The gears of a small steering servo turn on hardened steel pins, 2 mm thick to h6, that don't turn themselves. Where three ends of these pins meet the moulded glass-filled nylon housings we want a bush, so that the pin doesn't dig into the plastic.

- Seats: blind, 1.6 mm deep, in round bosses 6 mm across. Each seat's bore will be moulded to suit your bush and has a lead-in 0.22 mm deep, 4.4 mm across at its mouth.
- The bush may stand up to 0.25 mm out of its seat, and a gear's end face runs lightly against it.
- The pin is pushed in by hand at assembly and must not wobble.
- Worst side load from a pin: 110 N at stall.
- Inside is greased and dry.

Three go in each servo, so 180,000 a year. One design for all three places, please, and either end may go in first.

A 2 mm pin straight in the nylon would press with 110 / (2 x 1.6) = 34 MPa. A bush of 4 mm diameter, gripping over about 1.2 mm after its chamfer and the seat's lead-in, brings that to 23 MPa and still leaves 1 mm of boss round it.

Brass C360 turns fast from bar, which counts at 180,000 a year, and makes a good running face for the gear. The length is 1.8 mm, so the bush stands 0.2 mm proud of the seat and the gear touches brass, not plastic.

The bore is reamed to 2 mm, H7, a push fit on the h6 pin: hand force, no wobble.

Both ends are alike, so it can't go in the wrong way round. The outside edges have 0.2 mm chamfers to enter the seat without shaving it, and the bore has 0.1 mm ones to catch the pin.

The seats should be moulded 3.96 mm across. A plain 4 mm bush would have a press of only 0.04 mm there, and once the nylon creeps, so small a press may not keep it from turning or dropping out. So the outside has a fine straight knurl of 0.3 mm pitch, rolled up from 4 mm to 4.1 mm over the crests, which bites 0.07 mm into the seat all round.

The part in CadQuery (millimetres):

```python
"""Pin bush. A push fit, H7 on h6, for a pin that stands still. The knurled outside grips a moulded seat 3.96 mm across."""

import cadquery as cq

BREAK = 0.1
PIN_D = 2
BUSH_D = 4
BUSH_L = 1.8
BUSH_CHAMFER = 0.2
KNURL_D = BUSH_D + 0.1  # over the crests, rolled up from BUSH_D
KNURL_RIDGES = 42  # 0.3 pitch
KNURL_DEPTH = 0.12

bush = (
    cq.Workplane("XY")
    .circle(KNURL_D / 2)
    .extrude(BUSH_L)
    .edges("%CIRCLE")
    .chamfer(BUSH_CHAMFER)
    .faces(">Z")
    .workplane()
    .hole(PIN_D)
    .edges("%CIRCLE")
    .edges(cq.selectors.RadiusNthSelector(0))
    .chamfer(BREAK)
)

# Straight knurl: 90 degree grooves, with a ridge on +X
grooves = (
    cq.Workplane("XY")
    .polarArray(KNURL_D / 2, 180 / KNURL_RIDGES, 360, KNURL_RIDGES)
    .polygon(4, 2 * KNURL_DEPTH)
    .extrude(BUSH_L)
)

result = bush.cut(grooves)
```
